A hook on an 8 mm shaft must be pushed outward with at least 250 N mm, and still give way 21 degrees inward. Measure from the shaft's axis, with "down" toward the basket. A fixed boss has its face 10.1 mm outboard, to be touched 7 mm down. The hook's arm has its underside 4 mm down at 6.2 mm inboard, and is to be pushed up there. Along the shaft there are 10.3 mm between the hook's face and the housing wall; the arm starts 0.5 mm behind that face and runs on for 11.5 mm. A round cradle of 6.4 mm radius surrounds the shaft. This version serves the left side: 40,000 a year, in a housing that rain enters.

A torsion spring round the shaft fits the narrow space. Stainless spring wire of 1.6 mm resists the rain.

Once fitted, the coil's mean diameter is 10.4 mm: 8.8 mm inside clears the shaft, and 12 mm outside fits the cradle. About 4.4 turns at 1.65 mm pitch then take 8.9 mm along the shaft, within the 10.3 mm. One straight leg runs out to the boss. The other end turns along the shaft through a 2.8 mm bend, as a finger that reaches about 8 mm past the hook's face, under its arm.

Fitted 40 degrees wound up, the spring gives about 280 N mm. At 21 degrees more it reaches about 430 N mm, or 32 x 430 / (π x 1.6³) = 1,070 MPa, which hard-drawn spring wire can carry. The hook winds the coil tighter as it yields. The bore then shrinks to about 8.7 mm and still clears the shaft.

The model shows the spring free, as it is to be coiled: 40 degrees less than fitted, with about 4.3 turns of 10.7 mm mean diameter at 1.69 mm pitch. Coiled to its fitted shape it would only touch boss and arm, and give 0 N mm at rest instead of 280. At 12.3 mm outside the free coil still enters the cradle.

The model, in FreeCAD:

```python
"""Left spring, drawn free: it is wound up 40 degrees when fitted."""

from math import acos, atan2, cos, degrees, hypot, radians, sin

import FreeCAD as App
import Part
from FreeCAD import Vector

MOUNT_X = 52
MOUNT_BOSS = 6.4
ROD_X = 35.5
COIL_WIRE = 1.6
COIL_R = 5.2
COIL_PITCH = 1.65
COIL_TURNS = 4
COIL_PRELOAD = 40
LEG_AT = (MOUNT_X - MOUNT_BOSS - ROD_X - 0.45 * COIL_WIRE, -7)  # one leg on the housing's boss
FINGER_AT, FINGER_L, FINGER_R = (-6.2, -4.78), 10, 2.8  # and a finger under the hook's arm
LEG_L, FINGER_REACH = ((hypot(*at) ** 2 - COIL_R ** 2) ** 0.5 for at in (LEG_AT, FINGER_AT))
COIL_START, COIL_END = (degrees(atan2(z, x) + way * acos(COIL_R / hypot(x, z))) for (x, z), way in ((LEG_AT, 1), (FINGER_AT, -1)))
COIL_ANGLE = 360 * COIL_TURNS + (COIL_END - COIL_START) % 360
# The sizes above are those of the fitted spring. Free, it has the same length of wire, and takes as much room along the shaft
FREE_ANGLE = COIL_ANGLE - COIL_PRELOAD
FREE_R, FREE_PITCH = (size * COIL_ANGLE / FREE_ANGLE for size in (COIL_R, COIL_PITCH))


def polar(centre, radius, angle):
    return centre[0] + radius * cos(radians(angle)), centre[1] + radius * sin(radians(angle))


def hook_spring_path():
    """Wound about y, so that the hook winds it tighter as it gives way."""
    coil = Part.makeHelix(FREE_PITCH, FREE_PITCH * FREE_ANGLE / 360, FREE_R).Edges[0]
    coil_start, coil_end = (vertex.Point for vertex in coil.Vertexes)

    along = Vector(*polar((0, 0), 1, FREE_ANGLE + 90), 0)
    up = Vector(0, 0, 1)
    corner = coil_end + along * FINGER_REACH
    bend_start = corner - along * FINGER_R
    bend_middle = bend_start + along * (FINGER_R * sin(radians(45))) + up * (FINGER_R * (1 - cos(radians(45))))
    bend_end = corner + up * FINGER_R
    return Part.Wire([
        Part.makeLine(Vector(FREE_R, -LEG_L, 0), coil_start),
        coil,
        Part.makeLine(coil_end, bend_start),
        Part.Arc(bend_start, bend_middle, bend_end).toShape(),
        Part.makeLine(bend_end, corner + up * FINGER_L),
    ])


def make_left_spring():
    profile = Part.Wire([Part.makeCircle(COIL_WIRE / 2, Vector(FREE_R, -LEG_L, 0), Vector(0, 1, 0))])
    spring = hook_spring_path().makePipeShell([profile], True, False)
    spring = spring.mirror(Vector(0, 0, 0), Vector(1, 0, 0))
    spring = spring.rotated(Vector(0, 0, 0), Vector(0, 0, 1), -COIL_START)
    return spring.rotated(Vector(0, 0, 0), Vector(1, 0, 0), 90)


result = make_left_spring()
Part.show(result)
```
